A propeller shaft runs in sea water inside a stern tube. This part guides it near each end of the tube.

1. The shaft is ground stainless steel, 20 mm across, and turns at up to 1,400 rpm both ways.
2. The tube's seat is 25 mm in the bore and 26 mm deep, with a chamfered mouth. It ends at a shoulder, where the tube's bore narrows to 23 mm. A thrust bearing's fixed washer, 21 mm in the bore, covers the mouth.
3. Separate bearings take the thrust. Here there is only side load, up to 100 N.
4. There is no grease and no seal. Sea water fills the tube, enters through holes in its side, and has to pass along the shaft to cool it and carry grit out.
5. The part must stay put in its seat without a screw, and be replaceable.
6. Twenty are needed a year.

With water as the only lubricant, the part should be a plastic that slides on steel and hardly swells. Acetal does both, and turns cleanly from rod at twenty a year.

The load is light: 100 N over 20 × 25 mm is 0.2 MPa, at a sliding speed of 1.5 m/s.

The outside is 25.09 mm, so the bush holds in its 25 mm seat by 0.09 mm of grip, and a 0.5 mm chamfer starts it. Pressing it in closes the bore by up to the same amount. The bore is therefore turned to 20.24 mm, which leaves at least 0.15 mm on the shaft for a film of water.

Two grooves, 3 mm wide and about 1 mm deep, run the full length on opposite sides. They let water and grit through, and leave 1.3 mm of wall behind them. At the shoulder they open into the tube's 23 mm bore, as they are 22.4 mm across. The length is 25 mm, 1 mm short of the seat's depth, so the bush never stands proud, and water can pass between the grooves and the washer's bore.

CAD program (build123d, mm):

```python
"""Shaft bush."""

from build123d import *

BUSH_GRIP = 0.09
STOCK_D = 20
SHAFT_BUSH_D, SHAFT_BUSH_L, WATER_GROOVES = 25, 25, (22.4, 3)  # the bushes bear only side loads; across both grooves, and their width
UP = (Align.CENTER, Align.CENTER, Align.MIN)


def turned(*points, mode=Mode.ADD, arc=360):
    """Revolves an outline of (radius, z) about z."""
    with BuildSketch(Plane.XZ) as outline:
        Polygon(*points, align=None)
    revolve(outline.sketch, Axis.Z, arc, mode=mode)


r, inside = (SHAFT_BUSH_D + BUSH_GRIP) / 2, STOCK_D / 2 + 0.12
with BuildPart() as bush:
    turned((inside, 0), (r, 0), (r, SHAFT_BUSH_L - 0.5), (r - 0.5, SHAFT_BUSH_L), (inside, SHAFT_BUSH_L))
    Box(*WATER_GROOVES, SHAFT_BUSH_L, align=UP, mode=Mode.SUBTRACT)

result = bush.part
```
